On a drone's outer-rotor motor, this piece joins the steel shell, the shaft and the propeller's hub. It should also move cooling air up through the winding.

Depths are below the hub's seat, on the motor's axis.
- Hub: M4 screws at (±9, ±16) mm, on a flat.
- Shaft: 12.04 mm in diameter; its 16 mm head sits on top of this piece and takes the thrust.
- Upper bearing: inner ring 15.8 mm across, top face at 12 mm.
- Steel shell: 90 mm outside, bore 86 mm ± 0.011, top edge at 8 mm. The magnets inside it form one ring, which ends at 12 mm and needs a stop.
- The winding rises to 9.5 mm between diameters of 52 and 76 mm.
- 150 N of thrust and 7 N m at up to 3,900 rpm, from 5 °C upward.
- Dust and mist.
- 1,800 a year.

Torque comes in at the shell and leaves at the hub, so the cap is one light disc of 6061-T6. Skirt and shaft bore are turned in one chucking, because they must run true to each other.

The skirt is 86.07 mm ± 0.011, which makes it 0.048 to 0.092 mm tight in the shell. Aluminium shrinks more than steel: cooling from 20 to 5 °C costs about 13e-6 × 86 × 15 = 0.017 mm, so the press holds. The skirt's end stops the magnets.

Between skirt and boss the underside is cut back to 8 mm depth, which clears the winding by 1.5 mm. The 15.5 mm boss meets only the bearing's inner ring.

Twelve slots, 11.1 mm wide, run outward under the top and leave vanes between them. They open 3.5 mm high above the shell's edge, about 470 mm² in all, and blow the air out there. The M4 threads are 8 mm deep, inside the slots' inner ends.

CAD program (CadQuery, mm):

```python
"""Rotor cap. z points up along the motor's axis; the hub's seat is at z = 65, and the brief's depths count down from there."""

import cadquery as cq

MOTOR_D = 90
CAN_BORE = 86
CAN_TO = 57
STATOR_TO = 53
SHAFT_D = 12
CAP_UNDER, CAP_RIM, CAP_TOP, CAP_FLAT_D, CAP_BOSS_D = 57, 62.5, 65, 48, 15.5
SKIRT_BORE, SKIRT_D = 82, CAN_BORE + 0.07  # the cap's skirt is pressed into the can, and stops the magnets
FAN_SLOTS, FAN_SLOT_W, FAN_FROM, FAN_TOP = 12, 11.113, 29, 60.5  # a radial fan under the cap; it blows out beneath the rim
HUB_SCREWS = (9, 16)


def four(x, y):
    return [(x, y), (-x, y), (-x, -y), (x, -y)]


def section(points):
    """Half a turned section, from (diameter, z) corners."""
    return cq.Workplane("XZ").polyline([(d / 2, z) for d, z in points]).close()


CAP_RECESS = [(CAP_BOSS_D, STATOR_TO), (CAP_BOSS_D, CAP_UNDER), (SKIRT_BORE, CAP_UNDER), (SKIRT_BORE, STATOR_TO)]
CAP_UNDERSIDE = [(CAN_BORE - 0.6, STATOR_TO), (SKIRT_D, STATOR_TO + 0.4), (SKIRT_D, CAN_TO), (MOTOR_D, CAN_TO)]
CAP_UPSIDE = [(MOTOR_D, CAP_RIM - 1), (MOTOR_D - 2, CAP_RIM), (CAP_FLAT_D, CAP_TOP)]

fan = (
    cq.Workplane("XY", origin=(0, 0, STATOR_TO))
    .polarArray(MOTOR_D / 2, 0, 360, FAN_SLOTS)
    .slot2D(MOTOR_D - 2 * FAN_FROM + FAN_SLOT_W, FAN_SLOT_W)
    .extrude(FAN_TOP - STATOR_TO)
)

cap = (
    section([(SHAFT_D, STATOR_TO), *CAP_RECESS, *CAP_UNDERSIDE, *CAP_UPSIDE, (SHAFT_D + 1, CAP_TOP), (SHAFT_D, CAP_TOP - 0.5)])
    .revolve(360, (0, 0, 0), (0, 1, 0))
    .cut(fan)
    .copyWorkplane(cq.Workplane("XY", origin=(0, 0, CAP_TOP)))
    .pushPoints(four(*HUB_SCREWS))
    .hole(4)  # M4
)

result = cap
```
